Pull on a dividing head's spindle, up to 1,000 N, passes from an adjusting nut to the bronze flange of the rear bush, and this part goes between them as the running face. The flange is 42 mm across with a 28 mm bore, the spindle's 27.92 mm journal ends 2 mm beyond the flange, the 42 mm nut cannot pass that end, and the flange, this part and the nut's inner end sit in a 46 mm recess. The nut must be able to follow at least 0.5 mm of wear; turning is slow, oil comes from a can, and 400 a year are needed.

The nut sets an end float of hundredths of a millimetre, so both faces have to be flat and parallel. The washer is turned from C45 tube, hardened, and ground on both sides. Hard steel against bronze puts the wear on the bronze.

The thickness follows from the journal. It ends 2 mm beyond the flange, so a 3 mm washer leaves the nut 1 mm of take-up before it meets the journal's end. A 2 mm washer would leave none.

The bore is 28.2 mm, loose on the journal, so the washer can lie flat on the flange. The outside matches the flange at 42 mm and clears the recess by 2 mm all round. With broken edges about 650 mm² bears, at 1,000/650 = 1.5 MPa.

CAD program (CadQuery, mm):

```python
"""Thrust washer."""

import cadquery as cq

REAR_D = 42
THRUST_BORE_D = 28.2
THRUST_T = 3
EDGE = 0.5

result = (
    cq.Workplane("XY")
    .circle(REAR_D / 2)
    .circle(THRUST_BORE_D / 2)
    .extrude(THRUST_T)
    .faces("<Z or >Z")
    .edges()
    .chamfer(EDGE)
)
```
